We need a rear cover for a servo motor. It closes off the resolver and carries the signal receptacle, against coolant splash (IP65).

Datum: the flat seat on the rear bracket, rearward positive; angles as seen from the rear, from the right.
- Seat 112 mm across, with a tongue 47 wide to the left, reaching 59.5 from the axis. Spigot 79.92, 3 high. Four M4 × 12 screws on a 99 circle at 45°. A 3 mm dowel stands 3 proud, 51 from the axis at 30°. A flat gasket, 1 mm thick, goes between.
- Resolver ends at 29.5. Its turning nut, 20.8 across, reaches 43.9; the shaft 44.5. Loose leads must not touch the nut.
- Receptacle on the left, centred at 25: flange 34.9 square and 3 thick on its own 0.8 gasket, four M3 × 8 with spring washers at 27 spacing, 27 mm barrel reaching 8 inward. Eight leads, at least 1 mm thick, need room for slack behind it.

Room: 75 mm rearward, 70 to the left. Volume: 5,000 a year.

A thin cup with a side boss and an inner wall suits die casting in A380, with foot and boss face machined and the outside painted.

The cup is 86 mm across and 50 high with walls of 3.5 to 4 mm, which leaves 2 mm behind the shaft's end. A round wall hangs from its ceiling to 0.6 mm from the resolver. Its bore of 25.6 surrounds the nut, and no lead fits through the gap.

The boss is 47 wide, with its face 61.5 from the axis. It holds the leads' slack, and its wall, at least 7.2 mm thick, takes blind M3 threads, so the screws open no leak. A pin on a slide cores the opening.

The foot seats metal to metal. A rebate 0.8 deep squeezes the 1 mm gasket by a fifth, whatever the screws' torque. The dowel's hole lets the cover seat one way only.

Fifteen ribs along the draw brace foot and cup. They stand in three groups, which leaves the screws clear for a driver.

CAD program (CadQuery, mm):

```python
"""Cover."""

from math import cos, radians, sin, sqrt, tan
import cadquery as cq

STOCK = 0.6  # on faces that are machined
POCKET_DRAFT = 3
PIN_DRAFT = 2
ROOT_R = 0.8
GASKET_GAP = 0.8
GASKET_LAND = 1.3
FLANGE = 120
FLANGE_T = 15
FRAME_L = 136
REAR_AT = FLANGE_T + FRAME_L
SEAT_D = 112
SEAT_TOP = 8.5
COVER_SPIGOT_D = 80
COVER_PIN_R = 51
COVER_PIN_ANGLE = 30
RESOLVER_AT = 163
RESOLVER_L = 26
RESOLVER_END = RESOLVER_AT + RESOLVER_L
COVER_AT = REAR_AT + SEAT_TOP
COVER_H, FOOT_T, CUP_D, COVER_DRAFT, COVER_EDGE_R = 50, 5, 86, 1, 1.5
COVER_WALL, COVER_INNER_DRAFT, COVER_BORE_L = 3.5, 1.4, 3.5
COVER_REBATE_D, COVER_REBATE_REACH = 87.5, 57.5
RIB_T, RIB_PITCH, RIB_END, RIB_ROOT_R = 3.4, 15, 44, 2.2
RIB_ANGLES = [side + RIB_PITCH * k for side in (-90, 0, 90) for k in range(-2, 3)]
BOSS_W, BOSS_FACE, BOSS_BLEND_R = 47, 61.5, 4
BOSS_WALL = 7.2
COVER_PCD = 99
COVER_PIN_HOLE = (3.3, 3.5)  # diameter and depth, under a rib
GUARD_BORE, GUARD_WALL, GUARD_GAP = 25.6, 2.5, 0.6  # a wall round the turning nut; no lead passes between it and the resolver
SIGNAL = (28.58, 34.9, 27, 27)
BARREL_PLAY = 0.6
CLEAR = {3: 3.4, 4: 4.5, 5: 5.5, 6: 6.6}
PITCH = {3: 0.5, 4: 0.7, 5: 0.8, 6: 1}
RECEPTACLE_TAP = (4.4, 5.2)


def polar(r, angle):
    return r * cos(radians(angle)), r * sin(radians(angle))


def circle_of(d, count, first=45):
    return [polar(d / 2, first + 360 * k / count) for k in range(count)]


def square_of(spacing):
    return circle_of(spacing * sqrt(2), 4)


def slope(height, angle):
    return height * tan(radians(angle))


COVER_SCREWS = circle_of(COVER_PCD, 4)
COVER_DOWEL = polar(COVER_PIN_R, COVER_PIN_ANGLE)


def turned(points):
    """Half a section, from (radius, z) points, revolved round the z axis."""
    return cq.Workplane("XZ").polyline(points).close().revolve(360, (0, 0, 0), (0, 1, 0))


def lofted(start, end):
    """The solid with straight walls between two outlines."""
    return cq.Workplane(obj=cq.Solid.makeLoft([start.val(), end.val()], True))


def drilled_hole(d, length, drill_d, drill_l):
    """From z = 0 down: d to its length, then the drill and its point."""
    r = drill_d / 2
    step = [(d / 2, -length), (r, -length)] if drill_d < d else []
    return turned([(0, 0), (d / 2, 0), *step, (r, -drill_l), (0, -drill_l - slope(r, 31))])


def blind_hole(d, thread_l, hole_l):
    """A blind tapped hole."""
    return drilled_hole(d, thread_l, d - PITCH[d], hole_l)


def sector_pocket(inner_d, outer_d, first, last, rib_t, corner_r, z):
    """The room between two radial ribs."""
    inner, outer, half_t = inner_d / 2, outer_d / 2, rib_t / 2
    middle = (first + last) / 2
    # centres of the corner arcs, along and across the rib
    across = half_t + corner_r
    near = sqrt((inner + corner_r) ** 2 - across**2)
    far = sqrt((outer - corner_r) ** 2 - across**2)
    near_scale, far_scale = inner / (inner + corner_r), outer / (outer - corner_r)

    def beside(angle, u, v):
        c, s = polar(1, angle)
        return u * c - v * s, u * s + v * c

    return (
        cq.Workplane("XY", origin=(0, 0, z))
        .moveTo(*beside(first, near, half_t))
        .lineTo(*beside(first, far, half_t))
        .tangentArcPoint(beside(first, far * far_scale, across * far_scale), relative=False)
        .threePointArc(polar(outer, middle), beside(last, far * far_scale, -across * far_scale))
        .tangentArcPoint(beside(last, far, -half_t), relative=False)
        .lineTo(*beside(last, near, -half_t))
        .tangentArcPoint(beside(last, near * near_scale, -across * near_scale), relative=False)
        .threePointArc(polar(inner, middle), beside(first, near * near_scale, across * near_scale))
        .tangentArcPoint(beside(first, near, half_t), relative=False)
        .close()
    )


def keyhole(d, width, reach, blend_r, z, corner_r=0.0):
    """A circle with a boss toward -x."""
    r, half_w = d / 2, width / 2
    # centre of the blend, and where it meets the circle
    blend_x, blend_y = -sqrt((r + blend_r) ** 2 - (half_w + blend_r) ** 2), half_w + blend_r
    x, y = blend_x * r / (r + blend_r), blend_y * r / (r + blend_r)
    outline = (
        cq.Workplane("XY", origin=(0, 0, z))
        .moveTo(x, -y)
        .threePointArc((r, 0), (x, y))
        .tangentArcPoint((blend_x, half_w), relative=False)
        .lineTo(-reach + corner_r, half_w)
    )
    if corner_r:
        outline = outline.tangentArcPoint((-reach, half_w - corner_r), relative=False)
    outline = outline.lineTo(-reach, -half_w + corner_r)
    if corner_r:
        outline = outline.tangentArcPoint((-reach + corner_r, -half_w), relative=False)
    return outline.lineTo(blend_x, -half_w).tangentArcPoint((x, -y), relative=False).close()


def drafted_keyhole(d, width, reach, blend_r, z, height, angle, corner_r=0.0):
    """The keyhole raised along z by height, its walls leaning in by angle."""
    lean = slope(height, angle)
    return lofted(
        keyhole(d, width, reach, blend_r, z, corner_r),
        keyhole(d - 2 * lean, width - 2 * lean, reach - lean, blend_r + lean, z + height, max(corner_r - lean, 0)),
    )


def cover_ribs():
    """The foot and the ribs: a cone with pockets sunk along the draw."""
    grown = slope(COVER_H - FOOT_T, COVER_DRAFT)
    cup = CUP_D / 2 - slope(RIB_END - FOOT_T, COVER_DRAFT)
    ribs = turned([(0, -STOCK), (SEAT_D / 2, -STOCK), (SEAT_D / 2 - 0.2, FOOT_T - 1), (cup - 0.4, RIB_END + 1), (0, RIB_END + 1)])
    for first, last in zip(RIB_ANGLES, [*RIB_ANGLES[1:], RIB_ANGLES[0] + 360]):
        floor = sector_pocket(CUP_D - 0.1, SEAT_D + 20 - 2 * grown, first, last, RIB_T, RIB_ROOT_R + 0.2 * grown, FOOT_T)
        mouth = sector_pocket(CUP_D - 0.1 - 2 * grown, SEAT_D + 20, first, last, RIB_T - 2 * grown, RIB_ROOT_R + 1.2 * grown, COVER_H)
        ribs = ribs.cut(lofted(floor, mouth).faces("<Z").edges().fillet(RIB_ROOT_R - 0.3))
    return ribs


def cover_room():
    """The inside, less the guard that hangs from the ceiling round the resolver's nut."""
    tip, ceiling = RESOLVER_END + GUARD_GAP - COVER_AT, COVER_H - COVER_WALL
    bore, lean = GUARD_BORE / 2, slope(ceiling - tip, POCKET_DRAFT)
    guard = turned([(bore, tip), (bore + GUARD_WALL, tip), (bore + GUARD_WALL + lean, ceiling), (bore - lean, ceiling)])
    guard_roots = cq.selectors.BoxSelector(
        (-GUARD_BORE, -GUARD_BORE, ceiling - 1), (GUARD_BORE, GUARD_BORE, ceiling + 1), boundingbox=True
    )
    return (
        drafted_keyhole(
            CUP_D - 2 * COVER_WALL,
            BOSS_W - 2 * COVER_WALL,
            BOSS_FACE - BOSS_WALL,
            BOSS_BLEND_R + COVER_WALL,
            -STOCK,
            COVER_H - COVER_WALL + STOCK,
            COVER_INNER_DRAFT,
            4,
        )
        .faces(">Z")
        .edges()
        .fillet(2)
        .cut(guard)
        .edges(guard_roots)
        .fillet(ROOT_R)
    )


def cover_side_core():
    """The pin on a slide that cores the receptacle's opening."""
    return (
        cq.Workplane("YZ", origin=(-BOSS_FACE - 2, 0, COVER_H / 2))
        .circle((SIGNAL[3] + BARREL_PLAY - STOCK) / 2)
        .extrude(BOSS_WALL + 4, taper=PIN_DRAFT)
    )


def cover_rebate():
    return keyhole(COVER_REBATE_D, BOSS_W - 2 * GASKET_LAND, COVER_REBATE_REACH, 4.5, 0, 6.5)


def cover_casting():
    height = COVER_H + STOCK
    return (
        drafted_keyhole(
            CUP_D + 2 * slope(FOOT_T + STOCK, COVER_DRAFT),
            BOSS_W,
            BOSS_FACE + 0.3 + slope(height, COVER_DRAFT),
            BOSS_BLEND_R,
            -STOCK,
            height,
            COVER_DRAFT,
        )
        .faces(">Z")
        .edges("not <X")
        .fillet(COVER_EDGE_R)
        .union(cover_ribs())
        .cut(cover_room())
        .cut(cover_side_core())
    )


# the seat and the boss are machined flat
machined = cq.Workplane("XY", origin=(-BOSS_FACE, 0, 0)).box(2 * FLANGE, 2 * FLANGE, 2 * COVER_H, centered=(False, True, False))
boss_plane = cq.Plane(origin=(-BOSS_FACE, 0, COVER_H / 2), xDir=(0, 0, 1), normal=(-1, 0, 0))
tapped = blind_hole(3, *RECEPTACLE_TAP).val()

cover = (
    cover_casting()
    .intersect(machined)
    .cut(cq.Workplane("XY").circle(COVER_SPIGOT_D / 2).extrude(COVER_BORE_L))
    .cut(cover_rebate().extrude(GASKET_GAP))
    .cut(cq.Workplane("XY").pushPoints(COVER_SCREWS).circle(CLEAR[4] / 2).extrude(FOOT_T + 1))
    .cut(drilled_hole(*COVER_PIN_HOLE, *COVER_PIN_HOLE).rotate((0, 0, 0), (1, 0, 0), 180).translate((*COVER_DOWEL, 0)))
    .cut(cq.Workplane(boss_plane).circle((SIGNAL[3] + BARREL_PLAY) / 2).extrude(-(BOSS_WALL + 3)))
    .cut(cq.Workplane(boss_plane).pushPoints(square_of(SIGNAL[2])).eachpoint(lambda loc: tapped.moved(loc), True))
)

result = cover
```
